Design the toothed bar that steers a robot's front wheels. It slides 40 mm each way across the vehicle. Positions count from the vehicle's middle, along the bar's axis.

- The pinion has 17 teeth, module 1.5, 20°, and is 22 mm wide. Its axis passes 18.75 mm below the bar's, 33 mm left of the middle.
- Above the bar, opposite the pinion, a spring-loaded slipper with a 10 mm radius presses on its back.
- A plain plastic bush, bore 20 mm, supports it from 57 to 72 mm on the right.
- A ball joint with an M10 stud, 14 mm long, seats on each end, 112 mm from the middle.

Peak pinion torque is 20 N m, which makes 1,570 N. The bar runs greased inside a sealed housing. Fifty are needed each year.

A 19.95 mm round bar suits both the bush and the slipper. It is 224 mm long, with M10 threads 17 mm deep in its ends.

The pinion's pitch radius is 12.75 mm, so the rack's pitch line lies 6 mm from the bar's axis. The teeth are cut into a flat and are 16 mm wide there. At peak torque the bending stress at the root is 1,570 / (16 x 1.5 x 0.48) = 136 MPa, before any notch factor. Contact stress is the harder case, an estimated 940 MPa, so the bar is 42CrMo4 and the teeth are induction-hardened. Grinding follows.

The flat is 103 mm long and centred on the pinion, to suit the 80 mm of travel. At either end of the travel it stops 11.5 mm from the pinion's axis, beyond the 11.2 mm where the pinion's tip circle meets the bar. A flat of 99 mm, just the length of the 21 tooth gaps, would stop 9.5 mm out. A tooth's corner 11.1 mm out then stands 8.89 mm above that axis, but the round bar's underside lies at 18.75 - 9.975 = 8.78 mm, so they would collide by 0.12 mm.

The flat's right end lies at 18.5 mm and reaches 58.5 mm at full travel, 1.5 mm inside the bush, so its edges are deburred. The other 13.5 mm of the bush still hold round bar.

The model, in CadQuery:

```python
"""Rack, along Z from the vehicle's middle, with +Z to the right; the teeth face +Y, which is down in the vehicle."""

import math
import cadquery as cq

RACK_D = 19.95
RACK_HALF = 112
RACK_GAPS = 21
RACK_FLAT = 103  # clears the pinion's tip circle at both ends of the travel; deburred, as it enters the bush
MODULE = 1.5
PITCH_LINE = 6
PINION_OFF = 33
PITCH = {3: 0.5, 4: 0.7, 5: 0.8, 6: 1, 8: 1.25, 10: 1.5}
LEAD_IN = 0.5


def tapped(size, depth):
    """The room of a blind thread going down from z = 0, with the tap drill's run-on and point."""
    core, floor = (size - PITCH[size]) / 2, depth + 3 * PITCH[size]
    return (
        cq.Workplane("XZ")
        .polyline([(0, 0), (size / 2, 0), (size / 2, -depth), (core, -depth), (core, -floor), (0, -floor - 0.6 * core)])
        .close()
        .revolve(360, (0, 0), (0, 1))
    )


RACK_THREAD = 17

r, flank, gap = RACK_D / 2, math.tan(math.radians(20)), math.pi * MODULE / 4
rack = cq.Workplane("XY").cylinder(2 * RACK_HALF, r).edges("%CIRCLE").chamfer(LEAD_IN)
rack = rack.cut(
    cq.Workplane("XY")
    .box(RACK_D, r, RACK_FLAT, centered=(True, False, True))
    .translate((0, PITCH_LINE + MODULE, -PINION_OFF))
)

depth = 1.25 * MODULE
root, mouth = gap - depth * flank, gap + depth * flank
tooth_gap = (
    cq.Workplane("YZ", origin=(0, 0, -PINION_OFF))
    .polyline([
        (PITCH_LINE - depth, -root),
        (PITCH_LINE + depth, -mouth),
        (PITCH_LINE + depth, mouth),
        (PITCH_LINE - depth, root),
    ])
    .close()
    .extrude(r, both=True)
)
for k in range(RACK_GAPS):
    rack = rack.cut(tooth_gap.translate((0, 0, (k - (RACK_GAPS - 1) / 2) * math.pi * MODULE)))

thread = tapped(10, RACK_THREAD).translate((0, 0, RACK_HALF))
rack = rack.cut(thread).cut(thread.mirror("XY"))

result = rack
```
